Twelve posts hold two laminate plates 25 mm apart in a small aircraft's body, which makes 12,000 a year. An M3 screw enters each post from either end, through 3.2 mm holes: up to 7 mm deep from below and 5.5 mm from above. Fitters must not have to look which end is up. Some posts stand with their centre only 5 mm from the plates' edge. Four others also anchor an arm bolt each and are pulled with about 400 N by it. Keep them light; use is outdoors in dry weather.

Both ends are alike, so there is no wrong way up, and one turning program serves both. I use 5 mm bright bar in 6061 aluminium, sawn and faced to 25 mm, then anodised against weather.

Each end is threaded M3 for 9 mm, 2 mm more than the longest screw reaches. A 2.5 mm core hole runs right through, so chips and tapping oil can leave.

Outside the thread the wall is 1 mm. Its section is π/4 × (5² - 3²) = 12.6 mm², so 400 N gives 32 MPa, far below what the alloy bears. The foot presses on the laminate with 400 N / 7.2 mm² = 56 MPa. A thinner bar would raise both figures.

The outer edges have 0.3 mm chamfers. At 5 mm diameter, 2.5 mm remains to the plate's edge.

The model, in build123d:

```python
"""Standoff."""

from build123d import *

M3_CORE = 2.5
LEAD_IN = 0.3
INSIDE_H = 25
STANDOFF_D, STANDOFF_THREAD = 5, 9
ON_FLOOR = (Align.CENTER, Align.CENTER, Align.MIN)

with BuildPart() as standoff:
    Cylinder(STANDOFF_D / 2, INSIDE_H, align=ON_FLOOR)
    chamfer(standoff.edges().filter_by(GeomType.CIRCLE), LEAD_IN)
    Hole(M3_CORE / 2)
    with Locations(Pos(Z=INSIDE_H), Rot(X=180)):
        Hole(3 / 2, STANDOFF_THREAD)

result = standoff.part
```
